A toy tank's front wheel turns a soft track by friction. Measurements are from the track's middle plane, along the axle.

1. The gearmotor's shaft is 5.4 mm across with two flats 3.7 mm apart. It ends 4.1 mm inboard; the gearbox's face is 13.1 mm inboard, with a boss 0.4 mm high round the shaft. The shaft's end has a hole of 1.8 x 7 mm for a tapping screw, 2.2 x 7 mm with a 4.2 mm head.
2. The track's inner face lies at a radius of 25.5 mm in the middle and is arched across at 30 mm radius. Its guide horns stand 10.6 mm apart.
3. The deck's edge is 7.5 mm inboard and overlaps the wheel.
4. Torque: 0.03 N m in turns, 0.08 N m when jammed.
5. A child fits and removes it with a screwdriver.
6. 100,000 a year.

Eight paddles, 10 mm wide, run between the horns with 0.3 mm a side and stay 2.5 mm off the deck. Their tips and a flat ring between them follow the track's arch, so both give friction.

I mould the wheel in ABS, parted in its middle plane. The pockets between the paddles open outward from there, so no slide is needed. The ring and web are 2.4 mm thick, with slots and an open zone between hub and ring.

The hub reaches inboard and grips 8 of the shaft's 9 mm, which leaves 0.6 mm to the gearbox's boss. A jam puts about 31 N on each flat (80 N mm / 2.6 mm). That would be under 4 MPa at its peak if all 8 mm bore, but draft widens the socket by 0.17 mm toward its mouth, so the deep end bears most. On 2 mm alone the peak is about 16 MPa (31 N / (0.5 x 1.97 mm x 2 mm)), which ABS, with a yield of about 40 MPa, still bears.

The screw sits deep in the hub on a 1.5 mm floor, draws the wheel against the shaft's end and has 5.5 mm of thread in the shaft.

The part in FreeCAD (millimetres):

```python
"""Drive wheel. It slips over the flats of a TT shaft, and a screw deep in its hub draws it onto the shaft's end."""

import FreeCAD as App
import Part
from FreeCAD import Vector
import math

DRAFT, FINE_DRAFT = 1.0, 0.6  # degrees on moulded walls, and on bosses and boxes
SCREW_HEAD = 4.2
CLEAR = 2.5
WHEEL_R, RING_R, RING_T = 25.5, 18.5, 2.4
PADDLES, PADDLE_T, PADDLE_W, SPOKE_W, PADDLE_R = 8, 1.9, 10, 5, 12.5
WHEEL_HUB_R, HUB_HOLE_R, RING_SLOT_R = 9, 6, 22
CROWN_R = 30
TRACK_Y = 50
HUB_OUT = 3
HUB_FLOOR, SOCKET_L, SOCKET_PLAY = 1.5, 8, 0.05  # in the drive wheel's hub
BOX_T = 18.8
SPLIT = BOX_T / 2
SHAFT_D = 5.4
SHAFT_FLATS = 3.7
SHAFT_OUT = 9
MOTOR_Y = 27.5
SIDES = (-1, 1)


def polar(radius, degrees):
    return radius * math.cos(math.radians(degrees)), radius * math.sin(math.radians(degrees))


def lean(height, degrees=DRAFT):
    return abs(height) * math.tan(math.radians(degrees))


def post(d, root, tip, draft=FINE_DRAFT):
    """A round boss or core pin along z, d across at the root and drafted toward the tip."""
    base, way = Vector(0, 0, root), Vector(0, 0, tip - root)
    if draft:
        return Part.makeCone(d / 2, d / 2 - lean(tip - root, draft), abs(tip - root), base, way)
    return Part.makeCylinder(d / 2, abs(tip - root), base, way)


def prism(points, along):
    """A closed outline through the points, extruded."""
    return Part.Face(Part.makePolygon(points + points[:1])).extrude(along)


def around(shape, start=0.0, count=PADDLES):
    """Copies of a shape about z, one paddle step apart."""
    return [shape.rotated(Vector(0, 0, 0), Vector(0, 0, 1), start + i * 360 / PADDLES) for i in range(count)]


def crown(across, lift=0.0):
    """Radius of the wheel's crowned tread, or of a face of the track that lies so far above it."""
    return WHEEL_R - CROWN_R + math.sqrt((CROWN_R + lift) ** 2 - across**2)


def wheel_outline():
    """Half section of the wheel in the XZ plane, with its paddle corners rounded."""
    edge, r = PADDLE_W / 2, 1.2

    def corner(x, start, end):
        turns = [polar(r, a) for a in (start, (start + end) / 2, end)]
        return [(x + dx, edge - r + dz) for dx, dz in turns]

    def flank(p):
        return [
            Part.Arc(p[0], p[1], p[2]),
            Part.LineSegment(p[2], p[3]),
            Part.Arc(p[3], p[4], p[5]),
            Part.LineSegment(p[5], p[6]),
            Part.LineSegment(p[6], p[7]),
        ]

    tread = math.degrees(math.asin((edge - r) / (CROWN_R - r)))
    slope = 180 - math.degrees(math.atan2(1.5, edge - SPOKE_W / 2))
    inner_x = PADDLE_R + 1.5 + r * math.tan(math.radians((slope - 90) / 2))
    half = corner(crown(edge - r, -r), tread, 90) + corner(inner_x, 90, slope)
    half += [(PADDLE_R, SPOKE_W / 2), (0, SPOKE_W / 2)]

    low, high = [[Vector(x, 0, s * z) for x, z in half] for s in SIDES]
    curves = [Part.Arc(low[0], Vector(WHEEL_R, 0, 0), high[0])]
    curves += flank(high) + [Part.LineSegment(high[7], low[7])] + flank(low)[::-1]
    return Part.Face(Part.Wire([c.toShape() for c in curves]))


def paddle_wheel():
    """A slotted ring, eight stepped paddles and a pierced hub. The middle plane is z = 0, and z points outboard."""
    step, edge = 360 / PADDLES, PADDLE_W / 2
    mid, reach = RING_T / 2, WHEEL_R + 4
    wheel = wheel_outline().revolve(Vector(0, 0, 0), Vector(0, 0, 1), 360)

    # pockets between the paddles open outward, for draft
    root, tip = PADDLE_T / 2, PADDLE_T / 2 - lean(edge)
    section = [
        (root, -mid), (root, mid), (tip, mid + edge), (-tip, mid + edge),
        (-root, mid), (-root, -mid), (-tip, -mid - edge), (tip, -mid - edge),
    ]
    bar = prism([Vector(-reach - 1, y, z) for y, z in section], Vector(2 * reach + 2, 0, 0))
    bars = around(bar, count=PADDLES // 2)
    for z in (mid, -mid - edge):
        wheel = wheel.cut(Part.makeCylinder(reach, edge, Vector(0, 0, z)).cut(bars))

    base = Vector(0, 0, -mid)
    gaps = Part.makeCylinder(RING_R, RING_T, base).cut(Part.makeCylinder(WHEEL_HUB_R, RING_T, base)).cut(bars)
    slot = Part.makeBox(2.2, 6.4, RING_T, Vector(RING_SLOT_R - 1.1, -3.2, -mid))
    slot = slot.makeFillet(0.7, [e for e in slot.Edges if abs(e.Vertexes[0].Z - e.Vertexes[1].Z) > 1])
    holes = around(slot, step / 2)
    for s in SIDES:
        holes += around(Part.makeCylinder(0.65, RING_T, Vector(RING_SLOT_R, 0, -mid)), step / 2 + s * 14)
    holes += around(Part.makeCylinder(0.95, RING_T, Vector(HUB_HOLE_R, 0, -mid)), step / 2)
    wheel = wheel.cut(gaps).cut(holes)

    base = Vector(0, 0, -SPOKE_W / 2)
    hub = Part.makeCylinder(WHEEL_HUB_R, SPOKE_W, base).cut(Part.makeCylinder(WHEEL_HUB_R - 1.4, SPOKE_W, base))
    return wheel.fuse(hub).removeSplitter()


SHAFT_END = MOTOR_Y + SPLIT + SHAFT_OUT - TRACK_Y  # in the drive wheel's coordinates


def shaft_socket():
    """The flatted hole for the shaft, which widens toward its mouth."""
    d, flats = SHAFT_D + SOCKET_PLAY, SHAFT_FLATS + SOCKET_PLAY
    mouth = SHAFT_END - SOCKET_L
    top, bottom = flats / 2, flats / 2 + lean(SOCKET_L, FINE_DRAFT)
    section = [(-top, SHAFT_END), (top, SHAFT_END), (bottom, mouth), (-bottom, mouth)]
    slab = prism([Vector(x, -d, z) for x, z in section], Vector(0, 2 * d, 0))
    return post(d, SHAFT_END, mouth, -FINE_DRAFT).common(slab)


wheel = paddle_wheel()
wheel = wheel.fuse(post(8.4, 0, SHAFT_END - SOCKET_L)).removeSplitter()
wheel = wheel.fuse(post(7, 0, HUB_OUT + 1)).removeSplitter()
wheel = wheel.cut(shaft_socket())
end = min(wheel.Faces, key=lambda f: f.CenterOfMass.z)
rim = [w for w in end.Wires if not w.isSame(end.OuterWire)][0]
wheel = wheel.makeChamfer(0.4, rim.Edges)
wheel = wheel.cut(post(SCREW_HEAD + 0.5, HUB_OUT + 1, SHAFT_END + HUB_FLOOR))
wheel = wheel.cut(post(CLEAR, SHAFT_END, SHAFT_END + HUB_FLOOR, 0))

result = wheel
Part.show(result)
```
